Please design the rear cover of a wheel drive. It encloses brake and encoder, and carries both cable connectors. We need 300 a year.

Zero is the joint with the motor's end shield, which offers an 83.95 mm register, 3 mm long. Brake and encoder reach 50 mm behind the joint. Four M4 screws on a 77 mm circle, at 45° to the vertical, run the whole length and clamp the cover.

The connectors have elbows that must point straight up, 30 mm from their centres:

- power: 20 mm thread, 29 mm flange, elbow 21 mm wide
- feedback: 16 mm thread, 25 mm flange, elbow 15 mm wide

Each thread is 8 mm long and takes a 3 mm locknut. A 2 mm pin, 2 mm long, stands under the flange, 3 mm above the thread's edge. Connectors stand 26 mm proud.

The drive's motor end, connectors fitted, goes through an 88 mm bore. A wall stands 94 mm behind the joint. Dust and mop water must stay out.

The 88 mm bore governs this cup. Its outside is 87.7 mm and its inside 84 mm, which leaves a 1.85 mm wall and fits the register. For 300 a year I turn it from 6061 bar and drill it on the mill; a drawn cup would need its own tool.

It is 60 mm long with a 4 mm floor. The 56 mm inside takes the encoder and the connectors' threads with 2 mm between them. With connectors it ends 86 mm behind the joint, 8 mm short of the wall.

Both connectors sit 24.7 mm to the side and 8 mm below the axis. The power elbow's far corner then lies 41.5 mm from the axis, inside the bore's 44. On the axis line, at the same radius, it would reach 47 mm and foul.

The holes are 20.2 and 16.2 mm, so the connectors cannot be swapped. A blind 2.1 mm hole above each takes its pin and keeps the elbow upright.

Against dust and mop water the connectors have their own flange seals. The joint and the four screw heads are sealed with liquid gasket at assembly, because the screws' 4.5 mm holes open into the cover.

The part in CadQuery (millimetres):

```python
"""Brake cover. Both connectors are fitted to it and wired before it is closed. Their holes differ, so every drive is wired alike.
The joint with the end shield is at z = -60 and the floor's outside at z = -120; y points up."""

import math
import cadquery as cq


def sin(degrees):
    return math.sin(math.radians(degrees))


def cos(degrees):
    return math.cos(math.radians(degrees))


def ring_of(circle, angles):
    return [(circle / 2 * cos(a), circle / 2 * sin(a)) for a in angles]


CLEAR = {3: 3.4, 4: 4.5, 5: 5.5, 6: 6.6, 8: 9}  # ISO 273 clearance holes
MOTOR_D = 88
CAN_D = MOTOR_D - 0.3  # end shield and brake cover pass the 88 mm bore freely
SHIELD_STEP = -60
CAN_BORE = 84
CAN_END = -120
CAN_FLOOR = 4
POWER_PLUG, FEEDBACK_PLUG = (20, 29, 23, 21), (16, 25, 18, 15)  # M17 and M12 connectors: panel thread of pitch 1.5, flange, body, elbow
PLUG_KEY, PLUG_KEY_OUT = (2, 2), 3  # a pin under its flange, this far outside the thread, sets each connector upright
POWER_AT, FEEDBACK_AT = ring_of(52, (-18, 198))  # below the axis, so that the elbows pass the 88 mm bore
TIE_SCREWS = ring_of(77, range(45, 360, 90))  # M4

PLUG_HOLES = [(POWER_AT, POWER_PLUG[0] + 0.2), (FEEDBACK_AT, FEEDBACK_PLUG[0] + 0.2)]
PLUG_KEYS = [(x, y + size[0] / 2 + PLUG_KEY_OUT) for (x, y), size in ((POWER_AT, POWER_PLUG), (FEEDBACK_AT, FEEDBACK_PLUG))]
PLUG_KEY_HOLE = (PLUG_KEY[0] + 0.1, PLUG_KEY[1] + 0.5)


def holes(places, d, depth):
    """Round holes that go in from the floor's outside."""
    return cq.Workplane("XY", origin=(0, 0, CAN_END)).pushPoints(places).circle(d / 2).extrude(depth)


bore = (
    cq.Workplane("XY", origin=(0, 0, CAN_END + CAN_FLOOR))
    .circle(CAN_BORE / 2)
    .extrude(SHIELD_STEP - CAN_END - CAN_FLOOR)
)
cover = (
    cq.Workplane("XY", origin=(0, 0, CAN_END))
    .circle(CAN_D / 2)
    .extrude(SHIELD_STEP - CAN_END)
    .faces("<Z").edges().chamfer(1)
    .cut(bore)
    .faces(">Z").edges(cq.selectors.RadiusNthSelector(0)).chamfer(0.5)
)

cover = cover.cut(holes(TIE_SCREWS, CLEAR[4], CAN_FLOOR))
for place, d in PLUG_HOLES:
    cover = cover.cut(holes([place], d, CAN_FLOOR))
cover = cover.cut(holes(PLUG_KEYS, *PLUG_KEY_HOLE))

result = cover
```
